At the closed end of a solenoid's pressure tube, a core must attract a 7 mm plunger, release it when the current stops, and let spent pilot air out through its middle. The tube is 304 stainless, 8 mm outside and 7.1 mm inside, and holds up to 1.5 MPa; measured from its rear end, the plunger's face rests 3.35 mm inside and may move 0.35 mm, by which point a rubber tip, sunk 0.2 mm in that face, must be pressed 0.1 mm onto an exhaust seat that passes more than the 0.6 mm supply orifice. Behind the tube, a yoke leg with an 8.2 mm eye lies between 10.1 and 11.6 mm and a cap with a 2.4 mm outlet begins at 12.5 mm; 50,000 cores are needed a year.

Soft magnetic 430 stainless pulls strongly, lets go without current and can be welded to the tube. Turning in one chucking keeps seat, pole and shoulder true to each other.

A spigot of 7.05 mm enters the tube by 3 mm up to a shoulder, so the pole stands 0.35 mm from the resting plunger. The laser weld at the shoulder closes the tube and carries 39.6 mm² × 1.5 MPa = 59 N. It also lies 3 mm away from the seat.

Behind the shoulder the core is 8 mm thick and 12.2 mm long. It passes right through the yoke's eye with only 0.1 mm of air round it.

The seat rises 0.3 mm: 0.2 mm to reach the sunk tip and 0.1 mm to press it. Its orifice is 0.7 mm, or 0.38 mm² against the supply's 0.28 mm². A 1.5 mm bore from behind leaves only about 1.7 mm to drill that fine. Right through, it would be 22 diameters deep.

The part in FreeCAD (millimetres):

```python
"""Fixed core. z runs from its back end toward the plunger; the tube's rear end lies at z = 12.2, on the shoulder."""

import math

import FreeCAD as App
import Part
from FreeCAD import Vector

DRILL_POINT = 140
BODY_X0 = -30
EDGE = 0.3
PILOT_L = 11
COIL_L = 28
COIL_X1 = BODY_X0 - PILOT_L
COIL_X0 = COIL_X1 - COIL_L
BUTTON_X = BODY_X0 - PILOT_L / 2
BUTTON_TIP = 2
LIFT = 0.35
EXHAUST_ORIFICE = 0.7
SEAT_LAND = 0.15
SEAT_BITE = 0.1
VENT_D = 1.5
PLUNGER_L = 17
NOSE_X = BUTTON_X - BUTTON_TIP / 2 + LIFT
TIP_SINK = 0.2
PLUNGER_X = NOSE_X - PLUNGER_L
CORE_X, CORE_SPIGOT_D, CORE_SPIGOT, CORE_SEAT = COIL_X0 + 0.3, 7.05, 3, TIP_SINK + SEAT_BITE
CORE_L = PLUNGER_X - LIFT - CORE_X
TUBE_D = 8
CORE_VENT = CORE_L - 1.5  # depth of the vent bore, to its full diameter


def turned(*profile):
    """A solid of revolution about z, from (radius, z) corners."""
    points = [Vector(r, 0, z) for r, z in profile]
    face = Part.Face(Part.makePolygon(points + points[:1]))
    return face.revolve(Vector(0, 0, 0), Vector(0, 0, 1), 360)


seat = EXHAUST_ORIFICE / 2 + SEAT_LAND
orifice = EXHAUST_ORIFICE / 2
vent = VENT_D / 2
point_l = (vent - orifice) * math.tan(math.radians(90 - DRILL_POINT / 2))

result = turned(
    (vent, 0),
    (TUBE_D / 2 - EDGE, 0),
    (TUBE_D / 2, EDGE),
    (TUBE_D / 2, CORE_L - CORE_SPIGOT),
    (CORE_SPIGOT_D / 2, CORE_L - CORE_SPIGOT),
    (CORE_SPIGOT_D / 2, CORE_L),
    # exhaust seat
    (seat + CORE_SEAT, CORE_L),
    (seat, CORE_L + CORE_SEAT),
    (orifice, CORE_L + CORE_SEAT),
    # vent bore, with its drill point
    (orifice, CORE_VENT + point_l),
    (vent, CORE_VENT),
)
Part.show(result)
```
